A hollow rod slides in the sleeve of a vacuum plunger; this part sits on the rod's top end, leads its air to a hose elbow and stops its downward travel on the sleeve. Taking the sleeve's top face as zero, the rod's plain stem is Ø4.9 mm up to 4 mm, followed by an M4 thread up to 10 mm. The sleeve's opening is Ø5.5 mm. The elbow has an M5 stud 3.5 mm long under a Ø7.4 mm sealing collar, and is tightened with a spanner, whose torque must not reach the rod. The sleeve's top may lie 2 mm down a Ø10 mm clamp bore, which the part has to enter. It holds vacuum of 0.6 bar and a pull of about 5 N. Quantity: 1,200 a year.

Hexagon bar gives the spanner grip without milling. At 8 mm across flats its corners measure 9.2 mm, so it enters the Ø10 mm clamp bore, and its end face still covers the elbow's collar.

From below, a Ø5 mm mouth 4 mm deep fits over the plain stem with 0.1 mm of play, which anaerobic compound fills. The compound locks and seals the joint, and the mouth takes side loads off the M4 thread. A short Ø4.2 mm relief clears the stem's thread run-out.

From above comes an M5 port, threaded 5 mm deep and drilled 6.4 mm. The rod's thread ends at 10 mm and the port's drill point at 10.8 mm, so a length of 18 mm holds both end to end, with a very short Ø3.3 mm passage between.

The pull is small, so 6061-T6 serves and keeps the moving mass low. Chamfers of 0.8 mm take the corners off both ends.

CAD program (OpenSCAD, mm):

```openscad
/* Plunger head. Carries the elbow and stops the rod on the sleeve. A spanner on its hexagon takes the elbow's torque, and its mouth fits
over the plain stem, which keeps bending out of the thread; anaerobic compound on both locks it and keeps it airtight. */

$fn = 96;
eps = 0.01;

TAP_DRILL = [[3, 2.5], [4, 3.3], [5, 4.2], [6, 5.0]];
DRILL_POINT = 140;  // carbide drills
PORT = 5;  // every air port is M5
HEAD_AF = 8;
HEAD_L = 18;
HEAD_CHAMFER = 0.8;
STEM_D = 5;
STEM_PILOT = 4;
STEM_THREAD = 4;
HEAD_STEM_THREAD = 11.1;
HEAD_PORT_THREAD = 5;
HEAD_PORT_DRILLED = 6.4;
HEAD_MOUTH = 4.2;  // the head's mouth clears the stem's run-out
STEM_RUN_OUT = 1.2;
BUSH_LEAD_IN = 0.3;

HEAD_CORNERS = round((HEAD_AF / cos(30) + 0.2) * 10) / 10;

function point_depth(d) = d / 2 / tan(DRILL_POINT / 2);

// A round piece, from the (diameter, z) corners of its half section.
module round_piece(points) {
    rotate_extrude()
        polygon([for (p = points) [p[0] / 2, p[1]]]);
}

// A drilled hole that goes down from z = 0, with its thread and its drill point.
module blind_hole(d, depth, thread, thread_depth) {
    round_piece([
        [0, eps],
        [thread, eps],
        [thread, -thread_depth],
        [d, -thread_depth],
        [d, -depth],
        [0, -depth - point_depth(d)]
    ]);
}

module head_outside() {
    intersection() {
        linear_extrude(HEAD_L)
            circle(d = HEAD_AF / cos(30), $fn = 6);
        round_piece([
            [0, 0],
            [HEAD_CORNERS - 2 * HEAD_CHAMFER, 0],
            [HEAD_CORNERS, HEAD_CHAMFER],
            [HEAD_CORNERS, HEAD_L - HEAD_CHAMFER],
            [HEAD_CORNERS - 2 * HEAD_CHAMFER, HEAD_L],
            [0, HEAD_L]
        ]);
    }
}

module head_seat() {
    round_piece([
        [0, -eps],
        [STEM_D + 2 * (BUSH_LEAD_IN + eps), -eps],
        [STEM_D, BUSH_LEAD_IN],
        [STEM_D, STEM_PILOT],
        [HEAD_MOUTH, STEM_PILOT],
        [HEAD_MOUTH, STEM_PILOT + STEM_RUN_OUT],
        [0, STEM_PILOT + STEM_RUN_OUT]
    ]);
}

difference() {
    head_outside();
    translate([0, 0, -eps])
        cylinder(d = lookup(STEM_THREAD, TAP_DRILL), h = HEAD_L + 2 * eps);
    translate([0, 0, -eps])
        cylinder(d = STEM_THREAD, h = HEAD_STEM_THREAD + eps);
    head_seat();
    translate([0, 0, HEAD_L])
        blind_hole(lookup(PORT, TAP_DRILL), HEAD_PORT_DRILLED, PORT, HEAD_PORT_THREAD);
}
```
